With this handle the belayer eases a jammed rope brake open. It unfolds by 182 degrees.

Datum: its pivot, at the front face of the frame plate; the plate's back is at z = -3 and the handle lies behind it. Only the hub may reach in: the plate is cut away round the pivot, and its nearest part, a hook, passes 6.8 mm from the pivot.

- It turns on a steel sleeve, 7.8 mm thick, from z = -2.2 to -14. The sleeve's front end stands on a boss, 10.4 mm wide, which stops the hub there. A flange, 14 x 2 mm, closes the rear end and should lie flush.
- A folding spring, 11.1 mm wide, sits round the sleeve in front of the flange and needs 8 mm of length. Its 0.7 mm wire leg enters the handle 5.3 mm from the pivot.
- A steel crank stud, 6 mm thick, stands 12 mm from the pivot. The handle must grip it from z = -4.4 to -14.

The hand pulls with up to 100 N at the end; keep the stud's force, at a lever of 8.2 mm, below 1,000 N. Go no deeper than z = -20. It sees -30 to 60 °C and rain, and should be light. 200,000 a year.

The stud's limit sets the length. At a lever of 8.2 mm, 1,000 N allows 82 mm, so the tip lies about 80 mm from the pivot, and 100 N gives 980 N.

A ribbed nylon shell is light and cheap at this volume. It is PA6-GF30, moulded round the stud, which saves a fastening. The shell is open toward the frame plate, with 1.8 mm walls, 1.2 mm ribs and draft, and gets thinner toward the tip.

The stud's load needs more than a thin boss. One block, 12 mm wide, joins stud, hub and rim and leaves 3 mm of nylon on each side. A core hole takes out its thickest spot, which would cool slowly.

The hub has an 8 mm bore, a 12.4 mm well for the spring and a recess for the flange. Its collar is a cone, thicker at the root, where the bending is greatest. A small funnel catches the spring's leg at assembly. The edges of the stud's bore may yield a little at full pull; samples must show it.

The model, in CadQuery:

```python
"""Handle."""

from math import atan2, cos, degrees, radians, sin, tan
import cadquery as cq


def at(way, x, y=0, about=(0, 0)):
    """The point x along a direction and y to its left."""
    c, s = cos(radians(way)), sin(radians(way))
    return about[0] + x * c - y * s, about[1] + x * s + y * c


PLAY, RUN = 0.2, 0.1
WALL, WEB = 1.8, 1.2  # walls and ribs of the mouldings
STUD_R, STUD_WAY, STUD_D, STUD_L, NOSE_D = 12, 175, 6, 10.5, 4
GROOVE_D, GROOVE_W, GROOVE_Z = 5.2, 1.5, -11  # locks the stud in the moulding
STUD = at(STUD_WAY, STUD_R)
NOSE_L = 3.5
SPRING_RADIUS, SPRING_BEND, SPRING_LEG, SPRING_HOLE = 5.2, 1, 1.7, 1.1
HANDLE_HOLE = (SPRING_RADIUS, SPRING_BEND)
EDGE_R = 0.8
CAM_HEEL = -2.2  # the boss at the steel sleeve's front end
HANDLE = [(-16.5, 10.5, 12), (-19.5, -10, 16), (-5.5, -19.5, 16), (11.5, -17.5, 14), (18.5, -4.5, 6), (42.5, -12.5, 60),
          (69.5, -38.5, 5), (76.5, -31, 5), (50.5, -3.5, 90), (27.5, 10.5, 40)]
HUB_FACE, HANDLE_FACE, WELL_FLOOR, HANDLE_BACK = CAM_HEEL - PLAY, -4.4, -5.9, -16
LEAN = radians(1)
HANDLE_RIM = cq.Plane((0, 0, HANDLE_FACE), (cos(LEAN), 0, -sin(LEAN)), (sin(LEAN), 0, cos(LEAN)))  # it leans away from the frame plate by more than the handle can rock
WELL_D = 12.4
SLEEVE_BORE = 8
CAP_D = 14
CAP_T = 2
HUB_ROOT_R, HUB_NOSE_R = 7, 5.7  # the hub's collar bears on the steel sleeve, and clears the frame plate's hook
STUD_WALL, HUB_CORE, HUB_CORE_D = STUD_D / 2, at(135, 9.5), 3  # one block joins stud, hub and rim, cored where it is thickest
STUD_BLANK = [(0, -NOSE_L - STUD_L, 0), (STUD_D / 2, -NOSE_L - STUD_L, 0.5), (STUD_D / 2, -NOSE_L, 0),
              (NOSE_D / 2, -NOSE_L, 0.3), (NOSE_D / 2, 0, 0.3), (0, 0, 0)]
TOP = HANDLE_FACE + 0.5  # the mouldings are drawn a little past the rim
WEB_H = TOP - HANDLE_BACK
WEB_DRAFT = 0.6
WEB_GROW = WEB_H * tan(radians(WEB_DRAFT))


def outline(sheet, corners, grow=0):
    """A closed outline (x, y, corner radius) on a workplane; a counterclockwise one can grow."""
    bends = []
    for before, (x, y, r), after in zip(corners[-1:] + corners[:-1], corners, corners[1:] + corners[:1]):
        way_in = degrees(atan2(y - before[1], x - before[0]))
        way_out = degrees(atan2(after[1] - y, after[0] - x))
        t = r * abs(tan(radians(way_out - way_in) / 2))
        bends.append((at(way_in, -t, -grow, (x, y)), at(way_out, t, -grow, (x, y)), r))
    sheet = sheet.moveTo(*bends[-1][1])
    for start, end, r in bends:
        sheet = sheet.lineTo(*start)
        if r:
            sheet = sheet.tangentArcPoint(end, relative=False)
    return sheet.close()


def level(z):
    return cq.Workplane("XY", origin=(0, 0, z))


def upright(way):
    """A workplane with x along a direction and y toward the front."""
    return cq.Workplane(cq.Plane((0, 0, 0), (*at(way, 1), 0), (*at(way, 0, -1), 0)))


def turned(profile):
    return outline(cq.Workplane("XZ"), profile).revolve(360, (0, 0, 0), (0, 1, 0))


def handle_body(wall):
    """The handle's outside (wall = 0), or the room within its wall."""
    back = HANDLE_BACK + wall
    narrowing = (TOP - back + 1) * tan(radians(4))
    rims = [outline(level(back - 1), HANDLE, -wall - narrowing).val(), outline(level(TOP), HANDLE, -wall).val()]
    body = cq.Workplane(obj=cq.Solid.makeLoft(rims, True))
    below = outline(  # thinner toward the tip
        upright(-20), [(-30, back, 0), (26, back, 200), (90, back + 5.5, 0), (90, -30, 0), (-30, -30, 0)]
    ).extrude(40, both=True)
    body = body.cut(below)
    return body.edges().filter(lambda e: e.BoundingBox().zmax < HANDLE_FACE - 1).fillet(4 - wall)


def make_stud():
    groove = level(GROOVE_Z).circle(STUD_D / 2).circle(GROOVE_D / 2).extrude(GROOVE_W)
    return turned(STUD_BLANK).cut(groove)


def rib(point, length, width, way=0):
    """A rib centred on a point, thicker toward the handle's back."""
    return (
        level(HANDLE_BACK)
        .transformed(rotate=(0, 0, way), offset=(*point, 0))
        .rect(length + 2 * WEB_GROW, width + 2 * WEB_GROW)
        .extrude(WEB_H, taper=WEB_DRAFT)
    )


# bosses and ribs
hub_r = WELL_D / 2 + WALL
webs = cq.Workplane(obj=cq.Solid.makeCone(hub_r + WEB_GROW, hub_r, WEB_H, cq.Vector(0, 0, HANDLE_BACK)))
webs = webs.union(rib((-6.5, 6), 20, 12))
for way in (-135, -85, -35):
    webs = webs.union(rib(at(way, 12), 20, WEB, way))
webs = webs.union(rib(STUD, 2 * STUD_R, STUD_D + 2 * STUD_WALL, STUD_WAY))
webs = webs.cut(
    cq.Workplane(obj=cq.Solid.makeCone(HUB_CORE_D / 2 - WEB_GROW, HUB_CORE_D / 2, WEB_H, cq.Vector(*HUB_CORE, HANDLE_BACK)))
)
for point, way in (((21.5, 2.5), 80), ((36.5, -3.5), 60), ((49.5, -12.5), 48), ((60.5, -22.5), 45)):
    webs = webs.union(rib(point, 22, WEB, way))
room = handle_body(WALL).cut(webs)

seat, recess, leg = HANDLE_BACK + CAP_T + RUN, (CAP_D + PLAY) / 2, SPRING_HOLE / 2
handle = handle_body(0).cut(cq.Workplane(HANDLE_RIM).rect(300, 300).extrude(20))
handle = handle.faces(">Z").edges().chamfer(EDGE_R)
handle = handle.cut(room)
# the hub's collar, which runs against the boss
handle = handle.union(
    cq.Workplane(obj=cq.Solid.makeCone(HUB_ROOT_R, HUB_NOSE_R, HUB_FACE - WELL_FLOOR, cq.Vector(0, 0, WELL_FLOOR)))
)
handle = handle.cut(
    turned([(0, 0, 0), (SLEEVE_BORE / 2, 0, 0), (SLEEVE_BORE / 2, WELL_FLOOR, 0), (WELL_D / 2 - 0.1, WELL_FLOOR, 0), (WELL_D / 2, seat, 0),
            (recess, seat, 0), (recess, HANDLE_BACK, 0), (0, HANDLE_BACK, 0)])
)
# a funnel finds the spring's leg
handle = handle.cut(
    cq.Workplane(obj=cq.Solid.makeCone(leg + PLAY, leg - RUN, SPRING_LEG + 0.3, cq.Vector(*HANDLE_HOLE, WELL_FLOOR)))
)
# the stud is moulded in
handle = handle.cut(make_stud().translate((*STUD, 0)))

result = handle
```
